Two of these join the side rails of a bed frame, and the bed's legs screw into them. The rails' inner faces are 430 mm either side of the bed's middle, and the member's underside is level with theirs. At 365 mm either side of the middle it takes an upright threaded insert, 16 mm in diameter, welded in for the M10 stud of a 45 mm round leg. The folding deck comes down onto it: the deck's tubes stop 33 mm above the rails' underside, with 3 mm pads between. One leg may carry 1200 N, which comes from the rail's centreline 75 mm further out. The yearly need is 8000.

The deck level leaves exactly 30 mm of height, so I use stock S235 box tube lying flat, 40 wide, 30 high and 1.5 thick. It is sawn square to 860 mm and fits between the rails. The 40 mm width gives the 45 mm leg a seat across most of its top.

Each insert passes through both walls in a 16.3 mm hole, which leaves 0.3 mm to slide it in, and it can be welded at top and bottom. The lower weld is dressed flush, or the leg would stand on the bead and not on the tube. The holes are the weak section. There 1200 N x 75 mm = 90 Nm acts on about 1230 mm³, which gives 73 MPa even if the insert adds nothing. That is under a third of yield, so a thicker wall would only add mass. The tube is coated with the welded frame.

The model, in FreeCAD:

```python
"""Crossmember. X runs across the bed from its middle; z = 0 is 15 mm above the rails' underside."""

import FreeCAD as App
import Part
from FreeCAD import Vector

WIDTH = 900
TUBE_W, WALL, CORNER_R = 20, 2, 3
CROSS_W = 40
CROSS_H = 30
CROSS_WALL = 1.5
LEG_Y = 365
WELD_PLAY = 0.3
INSERT_D = 16
FRAME_IN = WIDTH / 2 - TUBE_W


def rounded_bar(w, h, length, radius):
    """Along x, centred, with its four long edges rounded."""
    bar = Part.makeBox(length, w, h, Vector(-length / 2, -w / 2, -h / 2))
    long_edges = [e for e in bar.Edges if e.BoundBox.XLength > length / 2]
    return bar.makeFillet(radius, long_edges)


def tube(w, h, length, wall=WALL):
    """Along x, w wide and h high."""
    radius = wall + CORNER_R - WALL
    outer = rounded_bar(w, h, length, radius)
    inner = rounded_bar(w - 2 * wall, h - 2 * wall, length, radius - wall)
    return outer.cut(inner)


holes = [
    Part.makeCylinder((INSERT_D + WELD_PLAY) / 2, CROSS_H + 2, Vector(x, 0, -CROSS_H / 2 - 1))
    for x in (-LEG_Y, LEG_Y)
]

result = tube(CROSS_W, CROSS_H, 2 * FRAME_IN, CROSS_WALL).cut(holes)
Part.show(result)
```
